Three plug-in circuit cards in an instrument's rack need a fan above them and something behind them that keeps their plugs home. Taking x from the middle of the card bay, y backward from the rack's middle and z up from the top of the upper rails, in mm, the rails are 10 square at y = -80.3 and 80.3, with M3 holes from above at x = -21 and 17; the cards stand at x = -40, -2 and 36, are 100 high, and end at y = 87.1, and the lower rear rail's top is at z = -122.5. The fan is 120 square and 25 thick, weighs 160 g, has a 116 opening and M4 screws 30 long on a 105 square, and a rack side at x = -70 and a cable holder at x = 76 bound the space; 60 a year are needed.

One bent sheet does both jobs: its top carries the fan and its rear leg stops the cards. Four M3 screws release the two together when a card has to come out. It is 2 mm steel, laser-cut, bent once and zinc plated.

The leg's inner face lies at y = 87.3 mm, so a card can back out by only 0.2 mm and its plug stays engaged. The leg reaches down to the lower rail and covers the cards' full height. It also shuts the back of the bay, where air could otherwise bypass the cards.

The hood is 130 mm wide, 5 mm clear of the rack side. Its 115 mm air hole leaves nearly all of the fan's opening free, with 7.5 mm of sheet on either side.

The fan's screws go into four self-clinching M4 nuts, pressed in from below. Two millimetres of sheet would hold less than three turns of M4 thread, and loose nuts could not be reached with the hood in place.

The model, in build123d:

```python
"""Rack hood. Here x runs from the rack's middle, so the middle of the card bay lies at x = -80."""

from functools import cache
from build123d import *

CUT = Mode.SUBTRACT
TOP = Plane.XY
SIDE = Plane.YZ


def grid(xs, ys):
    return [(x, y) for x in xs for y in ys]


def both(a):
    return -a, a


fan_w = 120
fan_screws = grid(both(52.5), both(52.5))
rack_t = 2
rack_bar = 10
rack_y = 80.3
rack_pitch = 122.5
rack_face = rack_y + rack_bar / 2
bay_x, bay_w, tray_screws = -80, 130, grid((-101, -63), both(rack_y))
clear = {2: 2.4, 3: 3.4, 4: 4.5, 5: 5.5, 6: 6.6, 8: 9, 10: 11}
clinch_hole = 5.4  # self-clinching nut M4
CENTRE = [(0, 0)]


def outline(points):
    """A polygon; a third number rounds that corner."""
    with BuildSketch() as sketch:
        Polygon(*[p[:2] for p in points], align=None)
        for x, y, r in (p for p in points if len(p) > 2 and p[2]):
            fillet(sketch.vertices().sort_by_distance((x, y, 0))[0], r)
    return sketch.sketch


def prism(shape, z0, z1, on=TOP, mode=Mode.ADD):
    sketch = outline(shape) if isinstance(shape, list) else shape
    extrude(on.offset(z0) * sketch, z1 - z0, dir=on.z_dir, mode=mode)


def boss(d, z0, z1, at=CENTRE, on=TOP, mode=Mode.ADD):
    with BuildSketch() as sketch:
        with Locations(*at):
            Circle(d / 2)
    prism(sketch.sketch, z0, z1, on, mode)


def drill(d, z0, z1, at=CENTRE, on=TOP):
    boss(d, z0, z1, at, on, CUT)


def folded(line, t, z0, z1, on=TOP, r=None):
    """Sheet bent along a line of sharp corners; the metal lies to its left."""
    r = r or t
    points = [Vector(*p) for p in line]
    ways = [(b - a).normalized() for a, b in zip(points, points[1:])]
    near, far = [], []
    for p, a, b in zip(points, [ways[0], *ways], [*ways, ways[-1]]):
        turn = a.cross(b).Z
        q = p + Vector(0, 0, 1).cross(a + b) * (t / (1 + a.dot(b)))
        radii = (0, 0) if abs(turn) < 1e-9 else (r + t, r) if turn > 0 else (r, r + t)
        near.append((p.X, p.Y, radii[0]))
        far.append((q.X, q.Y, radii[1]))
    prism(near + far[::-1], z0, z1, on)


@cache
def make_rack_hood():  # carries the fan and keeps the cards in
    with BuildPart() as part:
        back = rack_face + 2 * rack_t
        folded([(back, -rack_pitch), (back, rack_t), (-rack_face, rack_t)], rack_t, bay_x - bay_w / 2, bay_x + bay_w / 2, SIDE)
        drill(fan_w - 5, 0, rack_t, [(bay_x, 0)])
        drill(clinch_hole, 0, rack_t, fan_screws, Plane((bay_x, 0)))
        drill(clear[3], 0, rack_t, tray_screws)
    return part.part


result = make_rack_hood()
```
